A propeller turns around a fixed titanium tube in seawater, and titanium galls if anything runs on it. We need a replaceable running surface over the tube.

The tube's seat is 40.2 mm js7, 8.5 mm long, over a 37 mm bore. It ends forward at a 41.2 mm shoulder, and the piece goes on from the other end. At 850 m the sea shrinks the tube by up to 0.04 mm, and the piece must still not turn.

Around it runs a phenolic bush, 42.2 mm bore as machined and 7.5 mm long. Pressed in and swollen, its bore closes by about 0.25 mm. It turns at 1,750 r/min. A fouled blade puts about 150 N on it sideways; sand will get in. 150 a year, plus spares.

The space between tube and bush leaves a wall of about 0.8 mm, so this is a plain ring of 316, turned from tube, ground on a mandrel and hard-chromed outside against sand.

Grip comes from the press fit alone. The bore is 40.12 mm JS7, which gives 0.08 mm of interference, or 0.055 at the worst tolerances. That is more than the 0.04 mm by which the sea shrinks the tube.

The outside is 41.7 mm h8. It starts with 0.5 mm of play in the bush; about 0.2 mm should remain once the bush has swollen and the sleeve has stretched, which needs a soak test.

Its 8.5 mm length fills the seat and overlaps the 7.5 mm bush. The bore is chamfered at the end that leads onto the tube, and the outside at the other end, where the bush comes on.

The model, in FreeCAD:

```python
"""Journal sleeve: z = 0 at its aft end, and z runs forward to the tube's shoulder."""

import FreeCAD as App
import Part
from FreeCAD import Vector

HUB_PLAY = 0.5
JOURNAL_PRESS = 0.08  # keeps the sleeve tight where the sea shrinks the tube under it
JOURNAL_SEAT = 40.2
JOURNAL_LENGTH = 8.5
HUB_BUSH_BORE = 42.2
CHAMFER = 0.3

# (diameter, z), from the aft end forward
JOURNAL_OUTSIDE = [
    (HUB_BUSH_BORE - HUB_PLAY - 2 * CHAMFER, 0),
    (HUB_BUSH_BORE - HUB_PLAY, CHAMFER),
    (HUB_BUSH_BORE - HUB_PLAY, JOURNAL_LENGTH),
]
JOURNAL_INSIDE = [
    (JOURNAL_SEAT - JOURNAL_PRESS, 0),
    (JOURNAL_SEAT - JOURNAL_PRESS, JOURNAL_LENGTH - CHAMFER),
    (JOURNAL_SEAT - JOURNAL_PRESS + 2 * CHAMFER, JOURNAL_LENGTH),
]

points = [Vector(d / 2, 0, z) for d, z in JOURNAL_INSIDE + JOURNAL_OUTSIDE[::-1]]
section = Part.Face(Part.makePolygon(points + points[:1]))
sleeve = section.revolve(Vector(0, 0, 0), Vector(0, 0, 1), 360)

result = sleeve
Part.show(result)
```
